The gearbox of a welding carriage is loaded with its wheel and shaft from one side. This part closes that opening and carries the shaft's end bearing.

Datum: the shaft's axis in the gearbox's outer face, x into the box. The opening is a 34 mm bore. The bearing is 12 × 28 × 8 mm and must sit from x 8 to x 16; its outer ring slides in its seat. Tapped M4 holes lie at y ±18, z ±12, and their screws also carry a spatter shield on spacers outside. The face ends at y 23 and at z −24.

The bearing brings up to 500 N across the shaft and 100 N along it. Grease must stay in, and welding dust out. Quantity: 300 a year.

The bearing sits deep in the box, so the cover is a flat plate with a long spigot that reaches in to it.

The spigot is 33.96 mm in the 34 mm bore and 16 mm long. It centres the shaft and closes the grease space. Its end holds a 28.01 mm seat, 8 mm deep, in which the outer ring can slide. That leaves a 3 mm wall, backed by the bore all round. The seat's pressure is only 500 / (28 × 8) = 2.2 MPa, so aluminium will do.

Behind the seat a 22 mm relief leaves a shoulder for the ring and a closed floor 4 mm thick.

The plate is 45 × 40 × 3 mm, which keeps it on the gearbox's face. Four 4.5 mm holes pass the screws.

Spigot and seat are milled in the same set-up, because any offset between them would tilt the shaft. The fits are masked for powder coating.

The model, in build123d:

```python
"""Side cover. Origin: on the shaft, in the face that lies on the case."""

from math import acos, sin, tan
from build123d import *

X = Vector(1, 0, 0)
Y = Vector(0, 1, 0)
CUT = Mode.SUBTRACT
CLEARANCE = {3: 3.4, 4: 4.5, 5: 5.5, 6: 6.6, 8: 8.5}
CAP_HEAD = {3: 5.5, 4: 7, 5: 8.5, 6: 10, 8: 13}
SUNK_HEAD = 2.24  # ISO 10642, times the thread
BEARING = {"606": (6, 17, 6), "688": (8, 16, 5), "6800": (10, 19, 5), "6001": (12, 28, 8)}
RUNNING = 0.04
LEAD_IN = 0.4
HOUSING = {number: outside + 0.01 for number, (_, outside, _) in BEARING.items()}  # H7


def spots(points, way):
    """Places for holes and screws: z points along way, out of the face."""
    return [Plane(origin=p, z_dir=way).location for p in points]


def on_face(points, way, level):
    """The same from pairs on a face across x (y, z), y (x, z) or z (x, y)."""
    k = [abs(v) for v in way].index(1)
    return spots([(*p[:k], level, *p[k:]) for p in points], way)


def grid(first, second):
    return [(a, b) for a in first for b in second]


CASE_LEFT = -26
WHEEL_ROOM = 34
LEFT_SEAT = -10
SIDE_COVER_T = 3
SIDE_SCREWS = grid((-18, 18), (-12, 12))


def figure(points):
    """A flat face through corners (x, y), or (x, y, radius) where they are rounded."""
    corners = []
    for before, here, after in zip(points[-1:] + points[:-1], points, points[1:] + points[:1]):
        p = Vector(*here[:2])
        if len(here) < 3 or not here[2]:
            corners.append([p])
            continue
        u, v = (Vector(*before[:2]) - p).normalized(), (Vector(*after[:2]) - p).normalized()
        half = acos(u.dot(v)) / 2
        reach = here[2] / tan(half)
        corners.append([p + u * reach, p + (u + v).normalized() * (here[2] / sin(half) - here[2]), p + v * reach])
    edges = []
    for corner, following in zip(corners, corners[1:] + corners[:1]):
        if len(corner) == 3:
            edges.append(Edge.make_three_point_arc(*corner))
        if (following[0] - corner[-1]).length > 1e-6:
            edges.append(Edge.make_line(corner[-1], following[0]))
    return Face(Wire(edges))


def oblong(first, second, radius=0):
    return figure([(first[i], second[j], radius) for i, j in ((0, 0), (1, 0), (1, 1), (0, 1))])


def both(size, middle=0):
    return middle - size / 2, middle + size / 2


def disc(diameter, at=(0, 0)):
    return Face(Wire.make_circle(diameter / 2, Plane(origin=at)))


def pad(sketch, way, span, mode=Mode.ADD):
    """Extrudes a sketch across x (y, z), y (x, z) or z (x, y) over a span."""
    plane = Plane.YZ if way == X else Plane.XZ if way == Y else Plane.XY
    extrude(Pos(way * span[0]) * (plane * sketch), span[1] - span[0], dir=way, mode=mode)


class Bore(BasePartObject):
    """A stepped hole down from the face: (diameter, depth of its floor). It has a lead-in, and may end in a drill's point."""

    def __init__(self, *steps, lead=LEAD_IN, point=False, over=0):
        d = steps[0][0]
        points = [(0, over), (d / 2 + lead, over)] + [(d / 2 + lead, 0)] * bool(over and lead) + [(d / 2, -lead)] * bool(lead)
        for (d, depth), following in zip(steps, [*steps[1:], (0, 0)]):
            points += [(d / 2, -depth), (following[0] / 2, -depth - (0.3 * (d - following[0]) if point and not following[0] else 0))]
        super().__init__(Solid.revolve(Plane.XZ * figure(points), 360, Axis.Z), mode=CUT)


def cleared(d, depth, head=None, sink=0):
    """A screw's clearance hole: plain, "sunk" for a countersunk head, or "bored" so deep for a cap head."""
    if head == "bored":
        Bore((CAP_HEAD[d] + 1, sink), (CLEARANCE[d], depth), lead=0)
    else:
        Bore((CLEARANCE[d], depth), lead=(SUNK_HEAD * d + 0.08 - CLEARANCE[d]) / 2 if head else 0)


end = LEFT_SEAT - CASE_LEFT
with BuildPart() as part:
    pad(oblong(both(45), both(40), 4), X, (-SIDE_COVER_T, 0))
    pad(disc(WHEEL_ROOM - RUNNING), X, (0, end))
    with Locations(*on_face([(0, 0)], X, end)):
        Bore((HOUSING["6001"], 8), (22, end - 1))
    with Locations(*on_face(SIDE_SCREWS, X, 0)):
        cleared(4, SIDE_COVER_T)

result = part.part
```
